A pump's main ball bearing, 16 mm outside, floats between rubber rings in an aluminium base. This part closes its seat from below and squeezes the lower ring, 12.5 x 1.5 mm, to a height of 1.2 mm.

Measured upward from the roof of the oil sump:
- M20 x 1 internal thread in the base, from 0 to 3 mm, then a 20 mm relief to 5 mm.
- Shoulder at 5 mm, where the bore narrows to 16.2 mm.
- Bearing from 6.2 mm.
- Oil cone on the shaft, spinning at 90,000 rpm on the axis: 7.3 mm in diameter at 0 mm and 8.0 mm at 5 mm. It feeds the bearing and must run free.

An oiled felt is pressed up against the sump roof, so nothing may stand below it. The rotor's 20 N preload pulls toward the inlet, away from this part; it carries the rubber ring's push. It must come out from below when the bearing is changed, through a 32 mm sump. Ester oil and backing vacuum surround it. 1,500 a year.

The rubber ring damps properly only at the right squeeze, so the retainer must stop at a fixed height however hard it is tightened. I made it a threaded ring, M20 x 1 and 5 mm long. It runs up to the base's shoulder and leaves exactly 1.2 mm for the 1.5 mm ring, a squeeze of 20%. Its lower face then lies level with the sump roof, above the felt.

The 11 mm bore is smaller than the rubber ring's 12.5 mm, so the ring is fully backed. It still leaves 1.5 mm round the widest part of the oil cone.

Two 2 mm holes, 15 mm apart, take a pin spanner from below. They are only 2.5 mm deep. Drilled through, they would open under the rubber ring.

It is turned from 303 stainless, which cuts a clean fine thread and does not rust. The thread's ends are chamfered 0.6 mm to start easily in the aluminium. Thread locker holds it and yields to the spanner.

The part in CadQuery (millimetres):

```python
"""Bearing retainer."""

import cadquery as cq

EDGE = 0.2  # broken edges
M20_D = 20
SUMP_TOP = 13
BEARING_Z = 19.2
DAMPER_H = 1.2
SEAT_Z = BEARING_Z - DAMPER_H
RETAINER_BORE, SPANNER_D, SPANNER_PITCH, SPANNER_DEPTH = 11, 2, 15, 2.5  # a ring nut that stops on the seat's shoulder

retainer = (
    cq.Workplane("XY")
    .circle(M20_D / 2)
    .extrude(SEAT_Z - SUMP_TOP)
    .edges("%CIRCLE")
    .chamfer(0.6)
    .faces(">Z")
    .workplane()
    .hole(RETAINER_BORE)
    .edges("%CIRCLE")
    .edges(cq.selectors.RadiusNthSelector(0))
    .chamfer(EDGE)
)

retainer = (
    retainer.faces("<Z")
    .workplane(origin=(0, 0, 0))
    .rarray(SPANNER_PITCH, 1, 2, 1)
    .hole(SPANNER_D, SPANNER_DEPTH)
)

result = retainer
```
